Upper rear panel of a benchtop vacuum machine; 200 a year. Centres are (x, y) from the middle of its opening, seen from behind.

- Opening 550 x 312.5. M4 posts stand 15 in from each corner's edges, their ends 1.2 below the frame's face. The panel finishes flush.
- 120 mm fan at (-60, 66): duct 115.6, screws 105 square. No finger may reach it.
- Mains inlet at (-232, -84), cut-out 27.5 x 32; pump outlet at (-232, -24), 32.5 x 25. Screws 40 apart.
- Isolating switch at (-195, 86): 8 mm spindle, M4 screws 36 square.
- M14 bulkheads at x -114, -86 and -30, y -127.
- An M4 weld stud on the inside at (-232, 31) takes the panel's protective earth wire.
- Without disturbing these services, a tuning box must come out through x 80 to 260, y -108 to 68, and a 33 mm square gauge at (86, 72). So must an isolation valve, which with its air fitting spans x -6 to 65, y -48 to 111. A pump pipe with a 40 mm flange passes at (36, -102).
- Indoor air; hands touch the edges.

The posts leave 1.2 mm for the panel, so it is 1.2 steel sheet, laser cut, bent and powder coated. At 547 x 309.5 it leaves a gap of 1.5 all round. Flanges 10 deep stiffen the edges and turn the cut edge inward.

The services all lie left of the middle and the things to be removed lie right of it, but for the last 6 of the valve's air fitting. One hatch of 256 x 250, centred at (136, -4), therefore takes box, gauge, valve and pipe while every cable and tube on the panel stays connected. The valve's air fitting reaches 14 past the hatch's left edge, so the valve is moved that far to the right once box and gauge are out. Four 5.4 holes around it, on 190 x 268, take pressed-in M4 nuts for a separate cover. The hatch's corners have a radius of 10.

Over the fan, the sheet itself is the guard: 15 rows of slots 4 wide at a pitch of 7, each row broken by a web in the middle. The corner holes are 5 for M4, because the posts sit in a welded frame and will not be exactly placed.

The earth stud is a part of its own and is not drawn here. It is welded on before coating, and its thread is masked, as are the lands on the four posts.

CAD program (build123d, mm):

```python
"""Service panel. The upper rear panel"""

import math
from build123d import *

UP = (0, 0, 1)
FRONT = (0, -1, 0)
BACK = (0, 1, 0)
LEFT = (-1, 0, 0)
RIGHT = (1, 0, 0)
CUT = Mode.SUBTRACT


def corners(w, h, x=0, y=0):
    """The four corners of a w x h pattern about (x, y), anticlockwise from the lower left."""
    return [(x + sx * w / 2, y + sy * h / 2) for sx, sy in ((-1, -1), (1, -1), (1, 1), (-1, 1))]


def row(count, pitch, middle=0):
    """Evenly spaced places about a middle."""
    return [middle + (k - (count - 1) / 2) * pitch for k in range(count)]


CLEAR = {3: 3.4, 4: 4.5, 5: 5.5, 6: 6.6, 8: 9, 10: 11}
CLINCH = {3: (4.2, 6.3, 1.5), 4: (5.4, 7.9, 2), 6: (8.7, 11, 4)}  # hole, body, height
INLET_CUT, OUTLET_CUT, IEC_SCREWS = (27.5, 32), (32.5, 25), 40  # IEC 60320 C14 with fuse, and sheet F outlet
WIDTH = 600
HEIGHT = 550
BASE_Z, CROSS_Z = 30, 230  # the frame's underside; the cross rail's middle
TOP_Z = BASE_Z + HEIGHT
TUBE = 25
BAY_W = WIDTH - 2 * TUBE
UPPER_H = TOP_Z - CROSS_Z - 1.5 * TUBE
UPPER_Z = TOP_Z - TUBE - UPPER_H / 2
SHEET = 1.2
SCREW_INSET = 15
GAP, PANEL_FLANGE = 1.5, 10
PANEL_HOLE = 5  # wide for M4, as the standoffs sit in a weldment
FAN_120 = (120, 105, 115.6, 42, 3.4)
FAN_AT = (60, 465)
INLET_AT = (232, 315)
OUTLET_AT = (232, 375)
BULKHEADS, BULKHEAD_HOLE = [(86, 272), (114, 272), (30, 272)], 14.2  # gas A, gas B, air
GRILLE_SLOT = 4
GRILLE_PITCH = 7
HATCH_AT, HATCH, HATCH_R = (-136, 395), (256, 250), 10  # tuning box, isolation valve and gauge come out here, and the panel with the services stays
HATCH_SCREWS = corners(190, 268)
ISOLATOR_AT = (195, 485)
ISOLATOR_HOLE = 10
ISOLATOR_SCREWS = corners(36, 36)
BOARD_HOLE = 3.2


def place(x, y, z, out=UP, turn=0):
    """A place whose z points along out. On an upright face x runs to the right and y up, as seen from outside."""
    across = {BACK: LEFT, RIGHT: BACK, LEFT: FRONT}.get(out, RIGHT)
    return Location(Plane((x, y, z), across, out)) * Location((0, 0, 0), (0, 0, turn))


def disc(d, z0, z1, spots=((0, 0),), mode=Mode.ADD, on=Location()):
    """Cylinders or round holes from z0 to z1."""
    with Locations(*[on * Location((x, y, (z0 + z1) / 2)) for x, y in spots]):
        Cylinder(d / 2, abs(z1 - z0), mode=mode)


def block(w, h, z0, z1, spots=((0, 0),), mode=Mode.ADD, r=0, on=Location()):
    """Blocks or pockets w x h from z0 to z1, with corners of radius r."""
    with BuildSketch(Plane(on).offset(z0)) as outline:
        with Locations(*spots):
            RectangleRounded(w, h, r) if r else Rectangle(w, h)
    extrude(outline.sketch, z1 - z0, mode=mode)


def slots(length, width, z0, z1, spots, turn=0, on=Location()):
    """Round-ended slots from z0 to z1."""
    with BuildSketch(Plane(on).offset(z0)) as outline:
        with Locations(*spots):
            SlotOverall(length, width, rotation=turn)
    extrude(outline.sketch, z1 - z0, mode=CUT)


def grille(fan, at, z0, z1, on=Location()):
    """Finger-proof slots over a fan's duct, and its screw holes."""
    radius = fan[2] / 2
    for y in row(int(2 * radius / GRILLE_PITCH) - 1, GRILLE_PITCH):
        reach = round(math.sqrt(radius ** 2 - y ** 2))
        slots(reach - 2, GRILLE_SLOT, z0, z1, [(x, at[1] + y) for x in row(2, reach + 2, at[0])], on=on)
    disc(CLEAR[4], z0, z1, corners(fan[1], fan[1], *at), CUT, on)


def socket_cut(size, screws, at, z0, z1, on=Location()):
    """The opening of a panel socket, with a screw hole at each side."""
    block(*size, z0, z1, [at], CUT, 2, on)
    disc(BOARD_HOLE, z0, z1, [(x, at[1]) for x in row(2, screws, at[0])], CUT, on)


def pan(w, h, t, east=0, north=0, west=0, south=0):
    """Folded sheet w x h outside, its underside on z = 0, with flanges of these outside heights."""
    bend = 2 * t
    x0, x1 = -w / 2 + bend * bool(west), w / 2 - bend * bool(east)
    y0, y1 = -h / 2 + bend * bool(south), h / 2 - bend * bool(north)
    with BuildPart() as sheet:
        with Locations((x0, y0, 0)):
            Box(x1 - x0, y1 - y0, t, align=Align.MIN)
        for high, start, out, length in ((east, (x1, y1), RIGHT, y1 - y0), (north, (x0, y1), BACK, x1 - x0), (west, (x0, y0), LEFT, y1 - y0), (south, (x1, y0), FRONT, x1 - x0)):
            if high:
                with BuildSketch(Plane(start, out, Vector(out).cross(Vector(UP)))):
                    with Locations((0, bend)):
                        Circle(bend)
                        Circle(t, mode=CUT)
                    Rectangle(bend, bend, align=Align.MIN, mode=Mode.INTERSECT)
                    with Locations((t, bend)):
                        Rectangle(t, high - bend, align=Align.MIN)
                extrude(amount=length)
    return sheet.part


def from_behind(at, middle=0):
    """A place (x, z) of the product as it reads on a face that looks to the rear."""
    return -at[0], at[1] - middle


def panel(w, h, flange=PANEL_FLANGE):
    """A shallow tray for an opening of w x h. The lands that lie on the standoffs are left bare of paint, which bonds it to the frame."""
    return pan(w - 2 * GAP, h - 2 * GAP, SHEET, *[flange] * 4).rotate(Axis.X, 180)


def panel_screws(w, h):
    return corners(w - 2 * SCREW_INSET, h - 2 * SCREW_INSET)


isolator, hatch = (place(*from_behind(at, UPPER_Z), 0) for at in (ISOLATOR_AT, HATCH_AT))
with BuildPart() as rear:
    add(panel(BAY_W, UPPER_H))
    disc(PANEL_HOLE, -SHEET, 0, panel_screws(BAY_W, UPPER_H), CUT)
    grille(FAN_120, from_behind(FAN_AT, UPPER_Z), -SHEET, 0)
    socket_cut(INLET_CUT, IEC_SCREWS, from_behind(INLET_AT, UPPER_Z), -SHEET, 0)
    socket_cut(OUTLET_CUT, IEC_SCREWS, from_behind(OUTLET_AT, UPPER_Z), -SHEET, 0)
    disc(BULKHEAD_HOLE, -SHEET, 0, [from_behind(at, UPPER_Z) for at in BULKHEADS], CUT)
    block(*HATCH, -SHEET, 0, mode=CUT, r=HATCH_R, on=hatch)
    disc(CLINCH[4][0], -SHEET, 0, HATCH_SCREWS, CUT, hatch)
    disc(ISOLATOR_HOLE, -SHEET, 0, mode=CUT, on=isolator)
    disc(CLEAR[4], -SHEET, 0, ISOLATOR_SCREWS, CUT, isolator)

result = rear.part
```
